- Outer half of a two-part rod bearing in the wall of a football game. It holds the inner half in place and covers the hole's edge.
- Datum: the wall's outer face, on the rod's axis. The wall is 12 mm MDF with a 19 mm hole.
- The inner half fills the hole for the first 4 mm from the inside. From there six springy fingers, 16 mm across, run out to 4 mm beyond the outer face. Their barbs are 17.2 mm across, with shoulders 2 mm beyond that face.
- The rod, 12.7 mm, runs in the inner half only.
- Pressing on a handle puts up to 155 N sideways on the bearing.
- Twelve per game: 120,000 a year.

Acetal, injection moulded in many cavities, is stiff enough to hold the barbs. The shape is a plain turned one with no undercut towards either mould half.

The body is 19.1 mm across for the first 5 mm, a press of 0.1 mm in the hole, then tapers to lead in. It goes 7.5 mm deep and stops 0.5 mm short of the inner half, so the two never fight over the wall's thickness. Spread over the pressed length, 155 N is about 1.6 MPa on the board.

The bore is 16.2 mm, which clears the fingers by 0.1 mm all round and makes the barbs bend in by 0.5 mm. They spring out over a step 1.7 mm above the wall, with 0.3 mm of play. A 4 mm hub surrounds the barbs so that nothing can catch them, and the 31 mm flange hides the cut edge.

The model, in FreeCAD:

```python
"""Bearing ring."""

import FreeCAD as App
import Part
from FreeCAD import Vector

BOARD = 12  # MDF; its oak decor foil and edge banding count as finish
MOULD_PLAY = 0.3
BEARING = dict(bore=13, flange=31, hub=4, play=-0.05, land=5)  # both halves are pressed into the side
LINER_WALL = 3
LINER_NECK = 1.5
LINER_SEAT = 4
LINER_FLANGE_T = 2.5
BARB = 0.6
BARB_L = 2
NECK_PLAY = 0.1


def turned(profile):
    """An (r, z) outline revolved about Z."""
    points = [Vector(r, 0, z) for r, z in profile]
    face = Part.Face(Part.makePolygon(points + points[:1]))
    return face.revolve(Vector(0, 0, 0), Vector(0, 0, 1), 360)


def flange_profile(bore, flange, hub, way):
    """From the wall's face at the rim, over the flange, to the top of the hub."""
    body = bore / 2 + LINER_WALL
    return [(flange / 2, 0), (flange / 2, way * 1.5), (body + 1, way * LINER_FLANGE_T), (body + 0.5, way * hub)]


def liner_ring(bore, flange, hub, play, land):
    """The outer half: flange on z = 0, and a step on which the barbs catch."""
    inside, body = bore / 2 + LINER_NECK + NECK_PLAY, bore / 2 + LINER_WALL - play
    step, catch, end = inside + BARB + 0.1, hub - BARB_L - MOULD_PLAY, LINER_SEAT + 0.5 - BOARD
    return turned([*flange_profile(bore, flange, hub, 1), (step, hub), (step, catch), (inside, catch),
                   (inside + 0.12, end), (body - 0.2, end), (body, -land), (body, 0)])


result = liner_ring(**BEARING)
Part.show(result)
```
